- Output end of the drive that turns a robot's leg about the thigh. Datum: the joint to the motor housing, forward positive.
- The motor housing is 54 mm square with 7 mm corner cuts. It has a spigot of 43.94 mm, 1.8 mm high.
- Inside sit a ring gear, 44.03 mm outside, from 1.8 to 16.5 mm, and the output bearing, 35 x 44 x 5 mm, from 16.5 to 21.5 mm. The bearing must not move forward.
- The output flange, 38.4 mm across, passes out to 24.5 mm. A fork on it turns 60 degrees each way; its arm ends come back to 23.7 mm.
- Two round 3 mm keys for the ring gear lie in opposite corners, 22.5 mm from the axis.
- Four M3 tie screws, 40 mm apart each way, run back to threads that begin 20 mm behind the datum.
- Leads hang past the turning end and must find no corners there.
- 20 Nm peak, in torsion and bending. 200 a year.

Bearing and ring gear need one true bore, so both sit in a 43.97 mm bore made in one set-up from the rear. It stops at a 1.5 mm lip, which holds the bearing and is open 40.6 mm for the flange. The housing is milled from 6061, 23 mm long, and so stays 0.7 mm behind the fork.

At the rear it keeps the motor housing's square outline. The front 11.5 mm is a round nose, 53.6 mm across, that runs out to the square at 45 degrees, so the leads slide past. About 4.8 mm of wall remains round the bearing.

The tie screws lie 28.3 mm from the axis, outside the nose's radius of 26.8 mm. Their heads can't sit at the front, so 6 mm counterbores go 18.2 mm deep, to full seats in the square part with 4.8 mm of metal under them. The bores leave shallow flutes in the nose, with 3.3 mm of wall behind them. Two 3 mm holes, 9 mm deep from the rear, hold the keys.

The part in FreeCAD (millimetres):

```python
"""Thigh gear housing. z points forward from the output flange's face, so the joint to the motor housing, the brief's datum, is at z = -24.5."""

import math
import FreeCAD as App
import Part
from FreeCAD import Vector

side, corner = 54, 7
bearing, race, face = (35, 44, 5), 38.6, 5              # output bearing; width of the second stage
bolt, tie = 3, 20
carrier, key_radius = 3, 22.5                           # first carrier's thickness; place of the ring gear's keys
PROUD = 1.5
LIP = 1.5
SPIGOT = 1.8
FIT = 0.03
PRESS = 0.03
LEAD_IN = 0.4
REAMER_ROOM = 0.6
FIRST_FACE = 3.5
RING_KEY, KEY_OUT = (3, 10), 1      # round keys, which reach on into the motor housing
WASHER = 0.2
END_FLOAT = 0.1
NOSE, NOSE_SEAT = 13, 19.7                              # round nose of the thigh's module
NOSE_HOLE = (2, 2, 11, 21.5)                            # diameter, depth and place of the holes in the round nose
bearing_end = PROUD + LIP + bearing[2]
flange_end = bearing_end + 2.2
bore = bearing[1] - PRESS                               # of the gear housing: N7 for the bearing
carrier_at = flange_end + face + 2 * (WASHER + END_FLOAT)
ring_end = carrier_at + carrier + FIRST_FACE + WASHER + 2 * END_FLOAT
gear_end = ring_end + SPIGOT
CLEARANCE = {3: 3.4}
COUNTERBORE = {3: 6}
DOWN = Vector(0, 0, -1)


def seat(d, at, depth):
    """An H7 bore with a lead-in."""
    cutters = [Part.makeCylinder(d / 2, depth, at),
               Part.makeCone(d / 2 + LEAD_IN, d / 2, LEAD_IN, at)]
    if d < 8:
        cutters.append(Part.makeCylinder((d - 0.2) / 2, REAMER_ROOM, at + Vector(0, 0, depth)))
    return cutters


def four(x, y, z):
    return [Vector(i * x, j * y, z) for i in (-1, 1) for j in (-1, 1)]


def octagon(side, corner, z=0):
    """A module's outline: a square with cut corners."""
    a, b = side / 2, side / 2 - corner
    points = [(a, -b), (a, b), (b, a), (-b, a), (-a, b), (-a, -b), (-b, -a), (b, -a)]
    return Part.Face(Part.makePolygon([Vector(x, y, z) for x, y in points + points[:1]]))


def key_places(z):
    """Two round keys lie in corners of the housing. They go in first and clock the ring gear as it is pressed."""
    return [Vector(s * key_radius / math.sqrt(2), s * key_radius / math.sqrt(2), z) for s in (-1, 1)]


housing = octagon(side, corner, -gear_end).extrude(Vector(0, 0, gear_end - PROUD))

# Round nose, with a 45 degree cone out to the corners
r = side / 2 - 0.2
flare = gear_end - NOSE
nose = Part.makeCylinder(r, NOSE, Vector(0, 0, -NOSE)).fuse(
    Part.makeCone(r + flare, r, flare, Vector(0, 0, -gear_end)))
housing = housing.common(nose)

housing = housing.cut(Part.makeCylinder((race + 2) / 2, gear_end, Vector(0, 0, -gear_end)))

holes = seat(bore, Vector(0, 0, -gear_end), gear_end - PROUD - LIP)
for p in key_places(-gear_end):
    holes += seat(RING_KEY[0], p, RING_KEY[1] - KEY_OUT)
for p in four(tie, tie, -PROUD):
    holes.append(Part.makeCylinder(CLEARANCE[bolt] / 2, gear_end - PROUD, p, DOWN))
    holes.append(Part.makeCylinder(COUNTERBORE[bolt] / 2, NOSE_SEAT - PROUD, p, DOWN))
d, depth, x, y = NOSE_HOLE
for p in four(x, y, -PROUD):
    holes.append(Part.makeCylinder(d / 2, depth, p, DOWN))

result = housing.cut(holes).removeSplitter()
Part.show(result)
```
